- Datum: the cap's front rim, 1 mm behind a motor's rear bracket, and the shaft axis; plus is rearward.
- Job: covers the encoder and carries the signal receptacle.
- Bracket: octagon 126 mm across flats; four M4 threads at radius 62.5, from 22.5° in steps of 90° (seen from the rear, top at 90°), in line with every second corner. A sponge gasket, 1.5 mm free, fills the 1 mm gap outside a 108 mm bore.
- Each screw passes a brass limiter: 6 mm body, 7.6 mm head, 3 mm long under the head.
- Inside: the encoder reaches radius 37.5, its mounting radius 48 up to 15 mm back, and its leads 53 mm back. The rear bearing's holder reaches radius 53 up to 3 mm back, and its four screw heads radius 51.5 up to 7 mm back, in line with the bracket's other four corners.
- Signal receptacle on top: 28.6 mm barrel, four 2.9 mm tapping screws on a 29.4 mm square, entering 9 mm; seat at most 80 mm above the axis.
- A bolt on the axis must be reachable through a 25 mm hole, shut by a plug for a 2 mm panel.
- Room: 130 mm wide, 80 mm long. Coolant mist, oil.
- 20,000 a year.

PBT with 30% glass withstands coolant and oil and holds tapping screws, and one moulding combines cover, seat and screw holes.

The gasket needs an even squeeze, and plastic creeps under screws. The limiters therefore bear on the bracket and carry the screw force. The cap gives each a 2 mm floor with a 5.9 mm hole for a press fit, which fixes the gap at 1 mm. A pad inside the rim presses the sponge round each screw.

The rim is a full 126 mm octagon, 6.5 mm long. Behind it the body steps in to 105 mm and tapers by 1.7° a side, so it leaves the mould easily. Side walls are 2.5 mm. The end wall is 2 mm, which suits the plug, and its inner face at 56 mm clears the leads by 3 mm.

The receptacle's seat stands 66.2 mm above the axis, high enough for the screws to find 9.5 mm holes. It is cored out from inside to avoid thick plastic. Its holes point sideways to the mould's opening, so they need one slide.

The model, in FreeCAD:

```python
"""Cap."""

import math
import FreeCAD as App
import Part
from FreeCAD import Vector

FLATS = 126  # the octagon of core, brackets and cap rim
CORNER = 22.5  # angle of its first corner
CORNER_R = 1
CAP_L, CAP_RIM, CAP_FLATS, CAP_DRAFT, CAP_CORNER_R = 58, 6.5, 105, 1.7, 3
CAP_WALL, CAP_END_WALL = 2.5, 2
CAP_SCREW_R, CAP_SCREW_SEAT, CAP_SCREW_POCKET = 62.5, 2, 8.2
LIMITER_HOLE = 5.9
SIGNAL_AT, SIGNAL_SEAT, SIGNAL_SEAT_Y, SIGNAL_HOLE = 26, 36, 66.2, 30.5
ACCESS_PLUG = (19, 25, 31, 2, CAP_END_WALL)  # over the encoder's bolt
SIGNAL = (38, 29.4, 31.8, 28.6)  # shell 20, 1 1/4-18 UNEF


def polar(r, angle):
    return r * math.cos(math.radians(angle)), r * math.sin(math.radians(angle))


def circle_of(r, first, count):
    return [polar(r, first + 360 * k / count) for k in range(count)]


def square_of(pitch):
    return [(i * pitch / 2, j * pitch / 2) for i, j in ((1, 1), (-1, 1), (-1, -1), (1, -1))]


def rise(length, angle):
    return length * math.tan(math.radians(angle))


def outline(corners):
    """A closed wire through corners (point, radius), sharp where the radius is 0."""
    count = len(corners)
    rounds = []
    for i, (p, r) in enumerate(corners):
        if r == 0:
            rounds.append((p, p, p))
            continue
        a = (corners[i - 1][0] - p).normalize()
        b = (corners[(i + 1) % count][0] - p).normalize()
        bisector = (a + b).normalize()
        angle = a.getAngle(b) / 2
        t = r / math.tan(angle)
        rounds.append((p + a * t, p + bisector * (r / math.sin(angle) - r), p + b * t))
    edges = []
    for i, (start, middle, end) in enumerate(rounds):
        if corners[i][1] > 0:
            edges.append(Part.Arc(start, middle, end).toShape())
        edges.append(Part.LineSegment(end, rounds[(i + 1) % count][0]).toShape())
    return Part.Wire(edges)


def octagon(flats, z=0, radius=CORNER_R):
    r = flats / 2 / math.cos(math.radians(22.5))
    return outline([(Vector(x, y, z), radius) for x, y in circle_of(r, CORNER, 8)])


def rectangle(width, bottom, top, z, radius):
    x = width / 2
    return outline([(Vector(u, v, z), radius) for u, v in ((-x, bottom), (x, bottom), (x, top), (-x, top))])


def drafted(flats, z, radius, amount, angle):
    """The octagon drawn along z from its parting, narrowing by the draft; toward the front if the amount is negative."""
    inset = rise(abs(amount), angle)
    return Part.makeLoft([octagon(flats, z, radius), octagon(flats - 2 * inset, z + amount, radius - inset)], True, True)


def edges_at(shape, z):
    return [e for e in shape.Edges if abs(e.CenterOfMass.z - z) < 1e-3]


CAP_SCREWS = circle_of(CAP_SCREW_R, CORNER, 4)


def signal_cores():
    y_dir = Vector(0, 1, 0)
    cores = [Part.makeCone(SIGNAL_HOLE / 2 - 0.3, SIGNAL_HOLE / 2, 13, Vector(0, SIGNAL_SEAT_Y - 13, SIGNAL_AT), y_dir)]
    for x, z in square_of(SIGNAL[1]):
        cores.append(Part.makeCone(1.15, 1.25, 9.5, Vector(x, SIGNAL_SEAT_Y - 9.5, SIGNAL_AT + z), y_dir))  # for thread-forming screws
    return cores


shelf, half = CAP_RIM - CAP_WALL, SIGNAL_SEAT / 2
cap = drafted(FLATS, CAP_RIM, CORNER_R + 0.5, -CAP_RIM, 1)
cap = cap.fuse(drafted(CAP_FLATS, CAP_RIM, CAP_CORNER_R + 1.5, CAP_L - CAP_RIM, CAP_DRAFT)).removeSplitter()
root = [e for e in edges_at(cap, CAP_RIM) if math.hypot(e.CenterOfMass.x, e.CenterOfMass.y) < FLATS / 2 - 2]
cap = cap.makeFillet(0.8, root)
cap = cap.makeFillet(2, edges_at(cap, CAP_L))

# seat of the signal receptacle
seat = Part.Face(outline([
    (Vector(half + 0.2, SIGNAL_SEAT_Y, CAP_RIM), 0),
    (Vector(-half - 0.2, SIGNAL_SEAT_Y, CAP_RIM), 0),
    (Vector(0.3 - half, SIGNAL_SEAT_Y, SIGNAL_AT + half), 3),
    (Vector(half - 0.3, SIGNAL_SEAT_Y, SIGNAL_AT + half), 3),
]))
cap = cap.fuse(seat.extrude(Vector(0, -(SIGNAL_SEAT_Y - CAP_FLATS / 2 + CAP_WALL), 0))).removeSplitter()

cap = cap.cut(drafted(FLATS - 2 * CAP_WALL - 0.2, 0, CORNER_R, shelf, 1))
cap = cap.cut(drafted(CAP_FLATS - 2 * CAP_WALL + 2 * rise(CAP_WALL, CAP_DRAFT), shelf, CAP_CORNER_R, CAP_L - CAP_END_WALL - shelf, CAP_DRAFT))
cap = cap.makeFillet(1, edges_at(cap, CAP_L - CAP_END_WALL))

height = SIGNAL_AT + half - CAP_WALL
inset = rise(height, 0.6)
for width, top in ((24.8, FLATS / 2 - 1.7), (SIGNAL_SEAT - 2 * CAP_WALL, SIGNAL_SEAT_Y - 10.5)):  # the seat is cored out between and under its screws
    lower = rectangle(width, top - 20, top, 0, 1)
    upper = rectangle(width - 2 * inset, top - 20 + inset, top - inset, height, 1 - inset)
    cap = cap.cut(Part.makeLoft([lower, upper], True, True))

for x, y in circle_of(CAP_SCREW_R - 1, CORNER, 4):
    cap = cap.fuse(Part.makeCone(5.6, 5.7, shelf, Vector(x, y, 0)))  # they press the gasket all round the screws
cap = cap.removeSplitter()
for x, y in CAP_SCREWS:
    cap = cap.cut(Part.makeCylinder(LIMITER_HOLE / 2, CAP_SCREW_SEAT, Vector(x, y, 0)))
    cap = cap.cut(Part.makeCone(CAP_SCREW_POCKET / 2 - 0.1, CAP_SCREW_POCKET / 2, CAP_RIM - CAP_SCREW_SEAT, Vector(x, y, CAP_SCREW_SEAT)))
for core in signal_cores():
    cap = cap.cut(core)
cap = cap.cut(Part.makeCylinder(ACCESS_PLUG[1] / 2, CAP_END_WALL, Vector(0, 0, CAP_L - CAP_END_WALL)))

result = cap.removeSplitter()
Part.show(result)
```
